On a tracked mower, a hydraulic motor is bolted to a 12 mm frame plate and carries the track's sprocket overhung. The plate alone would flex. One rib above the motor and one below must take the load forward to a cross web.

Datum: the sprocket's axis and the plate's outer face.
- The track can pull the sprocket forward with 16 kN, 120 mm out from the plate.
- The web's rear face stands 180 mm ahead of the axis. It reaches 76 mm out from the plate, and 93 mm above and below the axis.
- The motor's round body has a radius of 80 mm. Its bolts sit 70 mm ahead of and behind the axis.
- The track's inner face runs round the axis at 127 mm. From 86 mm outward, its horns reach in to 100 mm.
- Wet, muddy surroundings.
- Quantity: 400 a year.

The pull makes a moment of 16 kN × 120 mm = 1.9 kNm, which tries to bend the plate about an upright axis. A flat rib standing on edge against the plate is stiffest that way, and fits the narrow ring between motor and track.

I cut it from 10 mm S355 by laser. It is 76 mm wide, the same as the web, and so stays 10 mm inside the horns. Two ribs have 2 × 10 × 76² / 6 = 19.3 cm³, so the bending stress is 100 MPa even without the plate's help.

It is 250 mm long, from the web back to the motor's rear bolts. Behind them there is no moment left to carry, so the free end tapers to 24 mm. With the rib's outer face 93 mm from the axis, its rear edge lies 116 mm from it, 11 mm inside the track.

The long straight edge and the front end are welded. It has no holes, and turned over it serves the other side.

CAD program (build123d, mm):

```python
"""Motor rib. One above and one below the wheel motor carry the overhung sprocket's moment to the motor web.

x runs out from the plate's outer face and y forward from the sprocket's axis; z = 0 is the rib's mid-plane, 88 mm above or below that axis.
"""

import math
from build123d import *

CROSS_BOX, CROSS_BOX_AT = (140, 40, 4), [(260, 208), (484, 208)]
MOTOR_RIB_T = 10
MOTOR_RIB_W = 76
MOTOR_RIB_Y = (-70, CROSS_BOX_AT[0][0] - CROSS_BOX[0] / 2)


def outline(corners, mode=Mode.ADD):
    """Adds the face within the corners to the sketch; a corner with a radius is rounded."""
    points, runs = [Vector(c[0], c[1]) for c in corners], []
    for k, corner in enumerate(corners):
        here = points[k]
        back, on = (points[k - 1] - here).normalized(), (points[(k + 1) % len(points)] - here).normalized()
        if len(corner) < 3 or not corner[2]:
            runs.append([here])
            continue
        half = math.radians(back.get_angle(on)) / 2
        reach, sag = corner[2] / math.tan(half), corner[2] / math.sin(half) - corner[2]
        runs.append([here + back * reach, here + (back + on).normalized() * sag, here + on * reach])
    edges = []
    for run, following in zip(runs, runs[1:] + runs[:1]):
        if len(run) == 3:
            edges.append(Edge.make_three_point_arc(*run))
        if (following[0] - run[-1]).length > 1e-6:
            edges.append(Edge.make_line(run[-1], following[0]))
    face = Face(Wire(edges))
    add(face if face.normal_at().Z > 0 else -face, mode=mode)


back, front = MOTOR_RIB_Y[0], MOTOR_RIB_Y[1] - MOTOR_RIB_T
with BuildPart() as part:
    with BuildSketch(Plane.XY.offset(-MOTOR_RIB_T / 2)):
        outline([(0, back), (24, back, 10), (MOTOR_RIB_W, 30, 40), (MOTOR_RIB_W, front), (0, front)])
    extrude(amount=MOTOR_RIB_T)

result = part.part
```
